- Holds the radio-frequency generator of a plasma cleaner under its vacuum chamber. Positions are from the generator's axis and the back of its front plate.
- Generator: 12 kg; body 430 wide, 128 high, 380 mm deep. The front plate takes four M6 screws on 465 x 57.2 mm. It slides in from the front, and its plugs are on the rear panel.
- Support: two bearers, 40 mm high, whose outer faces are 500 mm apart. They start 85 mm behind the plate, with undersides 143 mm above the axis.
- Obstacle: a cross beam runs from 45 to 85 mm behind the plate, its underside also 143 mm above the axis.
- Heat: the generator takes 1100 W and gives out 600 W, so 500 W must leave by air.
- The machine is wheeled between work cells now and then.
- 60 a year.

A 12 kg unit held only by its front plate would hang as a cantilever each time the machine is wheeled. So the cradle has a floor 64 mm below the axis, on which the body rests, and the four front screws only locate it.

It is one piece of 2 mm DC01, laser cut, bent and powder coated. The sides stand 500 mm apart inside, lap the bearers' outer faces by 30 mm and are welded there. At the front they are cut back to clear the cross beam by 15 mm. Two front flanges leave 450 mm between them, 10 mm clear on each side of the body, and carry weld nuts for the screws.

Openings of 360 x 240 in the floor and 190 x 150 in each side let air reach the case. The floor keeps a 35 mm strip under each side of the body. A 22 mm lip stiffens its rear edge, and the generator reaches 34 mm beyond that, which leaves the plugs free.

CAD program (build123d, mm):

```python
"""Generator cradle."""

from build123d import *

TUBE = 40
BEARER_X = 230
BEARER_OUT = BEARER_X + TUBE / 2
WINDOW_Z = 659
AXIS_Z = 1137
ROOM = 500
WALL = 25
OUTER = ROOM + 2 * WALL
FOOT_T = 20
BEARER_Z = AXIS_Z - OUTER / 2 - FOOT_T - TUBE / 2
RACK_HOLES = (465, 57.2)
RACK_OPENING = 450
GENERATOR_H = 128
CRADLE_T = 2
CRADLE_DEEP, CRADLE_LAP, CRADLE_LIP, CRADLE_LIP_L, RACK_FLANGE_H = 340, 10, 22, 490, 110
CRADLE_NOSE_Z, CRADLE_NOTCH_Y, CRADLE_NOTCH_Z = 70, 100, 125  # the sides are cut back under the front beam
CRADLE_SIDE_VENT, CRADLE_FLOOR_VENT = (190, 150, 15, (205, 45)), (360, 240, 20, (0, CRADLE_DEEP / 2))  # sides, corner radius and middle
CLEARANCE = {3: 3.4, 4: 4.5, 5: 5.5, 6: 6.6, 8: 9}  # ISO 273, medium
CUT = Mode.SUBTRACT


def across(axis, level):
    return {"X": Plane.YZ.offset(level), "Y": Plane.XZ.offset(-level), "Z": Plane.XY.offset(level)}[axis]


def prism(sketch, axis, start, end, mode=Mode.ADD):
    extrude(across(axis, min(start, end)) * sketch, amount=abs(end - start), dir=getattr(Axis, axis).direction, mode=mode)


def circles(d, *places):
    with BuildSketch() as sketch:
        with Locations(*(places or [(0, 0)])):
            Circle(d / 2)
    return sketch.sketch


def oblongs(w, h, r=0, *places):
    with BuildSketch() as sketch:
        with Locations(*(places or [(0, 0)])):
            if r:
                RectangleRounded(w, h, r)
            else:
                Rectangle(w, h)
    return sketch.sketch


def outline(*corners):
    """A polygon; a third number rounds that corner."""
    with BuildSketch() as sketch:
        Polygon(*[c[:2] for c in corners], align=None)
        for u, v, radius in (c for c in corners if len(c) == 3):
            fillet(sketch.vertices().sort_by_distance((u, v, 0))[0], radius)
    return sketch.sketch


def folded(t, *corners):
    """The section of a bent sheet that lies to the left of the line. The inside radius is t, or a corner's third number."""
    points = [Vector(*c[:2]) for c in corners]
    lefts = [Vector(0, 0, 1).cross(b - a).normalized() for a, b in zip(points, points[1:])]
    near, far = [], []
    for corner, point, a, b in zip(corners, points, [lefts[0], *lefts], [*lefts, lefts[-1]]):
        other, turn = point + (a + b) * (t / (1 + a.dot(b))), a.cross(b).Z
        r = corner[2] if len(corner) == 3 else t
        radii = [(), ()] if abs(turn) < 1e-6 else [(r + t,), (r,)] if turn > 0 else [(r,), (r + t,)]
        near.append((point.X, point.Y, *radii[0]))
        far.append((other.X, other.Y, *radii[1]))
    return outline(*near, *far[::-1])


def bore(d, axis, start, end, *places):
    prism(circles(d, *places), axis, start, end, CUT)


def grid(du, dv, nu=2, nv=2, middle=(0, 0)):
    return [(middle[0] + (i - (nu - 1) / 2) * du, middle[1] + (j - (nv - 1) / 2) * dv) for i in range(nu) for j in range(nv)]


t, inner, half = CRADLE_T, RACK_OPENING / 2, RACK_FLANGE_H / 2
side, floor, top, rear = BEARER_OUT + t, -GENERATOR_H / 2 - t, BEARER_Z + CRADLE_LAP - WINDOW_Z, CRADLE_DEEP + 2 * t
with BuildPart() as cradle:
    prism(folded(t, (-side, top), (-side, floor), (side, floor), (side, top)), "Y", 2 * t, CRADLE_DEEP)
    prism(outline((0, CRADLE_NOSE_Z), (CRADLE_NOTCH_Y, CRADLE_NOTCH_Z), (CRADLE_NOTCH_Y, top), (0, top)), "X", -side, side, CUT)
    prism(folded(t, (inner, 0), (side, 0), (side, CRADLE_LAP)), "Z", -half, half)  # rack flanges
    prism(folded(t, (-side, CRADLE_LAP), (-side, 0), (-inner, 0)), "Z", -half, half)
    bore(CLEARANCE[6], "Y", 0, t, *grid(*RACK_HOLES))
    prism(oblongs(*CRADLE_SIDE_VENT), "X", -side, side, CUT)
    prism(oblongs(*CRADLE_FLOOR_VENT), "Z", floor, floor + t, CUT)
    prism(folded(t, (CRADLE_DEEP - CRADLE_LAP, floor), (rear, floor), (rear, floor - CRADLE_LIP)), "X", -CRADLE_LIP_L / 2, CRADLE_LIP_L / 2)  # stiffens the rear edge

result = cradle.part
```
